- Closes the button-cell bay in the belly of a small toy.
- Datum: x = 0 on the toy's centre plane, y = 0 under the cells' axis, z = 0 at the belly's outer face; mm.
- Opening, in a floor 1.2 thick: x = −10.2 to 10.7, y = −7.6 to 7.7, with its two corners below y = −6.2 cut away beyond x = ±8.4. It runs on as a round-ended bay 6.8 wide to x = −17.7, and as a notch 6.4 wide to x = 11.9. Beyond the notch the floor's inner face is free. A nick for a finger nail, x = −16.3 to −11.7, widens the round-ended bay to y = −4.8.
- Thread: a fixed M2 nut at (−14.3, −0.2), near face at z = 4.1.
- Seats for the hatch: a ledge at z = 1.2 along the opening, outside y = ±6.1; before the nut, a face at z = 2.8 with a 2.3 hole and a recess 3.4 across and 0.4 deep.
- Cells: three, 11.6 diameter, axis along x at z = 7.3.
- Toy safety rules: opens only with a tool, and the fastener stays with the hatch.
- Children will try to prise it open.
- 200,000 a year.

One screw is the least a child-proof lid can have, so the other end has to hold itself. A hook 6 mm wide passes through the notch and reaches 1.8 mm over the floor; the hatch tilts in and swings shut.

At the nut the hatch thickens to 2.8 mm and takes a countersunk M2 × 6. The hole is 2.3 mm, and a nylon washer on the screw's waisted shank is too wide to pass it, so the screw stays.

ABS, injection moulded, 1.2 mm thick, would bow between hook and screw when prised. Two rails 2.1 mm high run along it, 4.4 mm each side of the cells' axis, where the round cells leave room. A hole of 1.7 mm vents the bay. The cross slot in the outer face is only 0.7 mm deep and backed inside, so a blade finds no way through. All round, but for the nail nick, 0.2 mm of gap lets the hatch drop in.

CAD program (FreeCAD, mm):

```python
"""Hatch. The brief's y = 0 and z = 0 lie here at y = 14 and z = 5; x is the same."""

import math
import FreeCAD as App
import Part
from FreeCAD import Vector

WALL = 1.2
DRAFT = 0.7  # degrees, on ribs, posts and pockets
LEAD_IN = 0.3
GAP = 0.2  # between two mouldings that nest or run on each other
BELLY = 5  # the belly's outer face, above the ground
FLOOR = BELLY + WALL
BAY_Y = 14
HATCH_X, HATCH_Y, HATCH_NOTCH = (-10, 10.5), (6.6, 21.5), (8.2, 8)
EAR_AT, EAR_D, EAR_TOP, EAR_WELL = (-14.3, 13.8), 6.4, 7.8, 4.1
TAB_WIDTH, TAB_OUT = 6, 1.2
TAB_HOOK, TAB_RISER = 2, 1.3
HATCH_SLOT, HATCH_VENT = ((6.8, 14.2), 8.2, 1), 1.7
HATCH_SLOT_DEPTH, HATCH_RAIL_X, HATCH_RAIL_Y, HATCH_RAIL = 0.7, (-8.9, 9.9), (4.4, 5.6), 2.1  # the slot is too shallow to prise in; rails beside the cells
EAR_HOLE = 2.3
HATCH_SCREW, HATCH_SCREW_HEAD, HATCH_SCREW_Z = (2, 6), (3.8, 1.2), BELLY + 0.1  # ISO 7046 M2 x 6; z of its face


def tan(degrees):
    return math.tan(math.radians(degrees))


def post(x, y, d, root, tip):
    """A drafted round post along z; d holds at its tip."""
    height = tip - root
    return Part.makeCone(d / 2 + height * tan(DRAFT), d / 2, height, Vector(x, y, root))


def rib(x0, x1, y0, y1, root, tip):
    """A drafted rib along z; its sizes hold at its tip."""
    x0, x1 = sorted((x0, x1))
    y0, y1 = sorted((y0, y1))
    sections = []
    for z, grow in ((root, (tip - root) * tan(DRAFT)), (tip, 0)):
        sections.append(Part.makePolygon([
            Vector(x0 - grow, y0 - grow, z),
            Vector(x1 + grow, y0 - grow, z),
            Vector(x1 + grow, y1 + grow, z),
            Vector(x0 - grow, y1 + grow, z),
            Vector(x0 - grow, y0 - grow, z),
        ]))
    return Part.makeLoft(sections, True, True)


def hatch_outline():
    (x0, x1), (y0, y1), (notch_x, notch_y) = HATCH_X, HATCH_Y, HATCH_NOTCH
    (ear_x, ear_y), ear_r = EAR_AT, EAR_D / 2
    points = [(ear_x, ear_y - ear_r), (x0, ear_y - ear_r), (x0, notch_y), (-notch_x, notch_y), (-notch_x, y0), (notch_x, y0),
              (notch_x, notch_y), (x1, notch_y), (x1, y1), (x0, y1), (x0, ear_y + ear_r), (ear_x, ear_y + ear_r)]
    points = [Vector(x, y, BELLY) for x, y in points]
    ear = Part.Arc(points[-1], Vector(ear_x - ear_r, ear_y, BELLY), points[0]).toShape()
    return Part.Face(Part.Wire(Part.makePolygon(points).Edges + [ear]))


def hatch_well():
    """The countersink of the screw."""
    cone = HATCH_SCREW_Z + HATCH_SCREW_HEAD[1] + HATCH_SCREW[0] / 2  # z of its point
    z = cone - EAR_WELL / 2
    well = Part.makeCylinder(EAR_WELL / 2, z - BELLY, Vector(*EAR_AT, BELLY))
    return well.fuse(Part.makeCone(EAR_WELL / 2, EAR_HOLE / 2, (EAR_WELL - EAR_HOLE) / 2, Vector(*EAR_AT, z)))


(slot_x, slot_y), slot_length, slot_width = HATCH_SLOT
plate = hatch_outline().extrude(Vector(0, 0, WALL))
tab = Part.makeBox(2 * TAB_OUT, TAB_WIDTH, WALL, Vector(HATCH_X[1] - TAB_OUT, BAY_Y - TAB_WIDTH / 2, BELLY))

# the tab hooks over the floor
x, top = HATCH_X[1] + TAB_OUT, FLOOR + GAP + WALL
profile = [(x - TAB_RISER, FLOOR), (x, FLOOR), (x, FLOOR + GAP), (x + TAB_HOOK, FLOOR + GAP), (x + TAB_HOOK, top - LEAD_IN), (x + TAB_HOOK - LEAD_IN, top),
           (x - TAB_RISER + 0.8, top), (x - TAB_RISER, top - 0.8)]
profile = [Vector(px, BAY_Y - TAB_WIDTH / 2, pz) for px, pz in profile]
hook = Part.Face(Part.makePolygon(profile + profile[:1])).extrude(Vector(0, TAB_WIDTH, 0))

ear_post = post(*EAR_AT, EAR_D - 0.2, FLOOR, EAR_TOP)
rails = [rib(*HATCH_RAIL_X, *(BAY_Y + side * y for y in HATCH_RAIL_Y), FLOOR, FLOOR + HATCH_RAIL) for side in (1, -1)]
backing = rib(slot_x - 2, HATCH_RAIL_X[1], BAY_Y - HATCH_RAIL_Y[0], BAY_Y + HATCH_RAIL_Y[0], FLOOR, FLOOR + GAP)  # backs the slot
hatch = plate.multiFuse([tab, hook, ear_post, *rails, backing]).removeSplitter()

hatch = hatch.cut(hatch_well())
hatch = hatch.cut(Part.makeBox(slot_width, slot_length, HATCH_SLOT_DEPTH, Vector(slot_x - slot_width / 2, slot_y - slot_length / 2, BELLY)))
hatch = hatch.cut(Part.makeCylinder(HATCH_VENT / 2, EAR_TOP - BELLY, Vector(0, BAY_Y, BELLY)))
hatch = hatch.cut(Part.makeCylinder(EAR_HOLE / 2, EAR_TOP - BELLY, Vector(*EAR_AT, BELLY)))

result = hatch.removeSplitter()
Part.show(result)
```
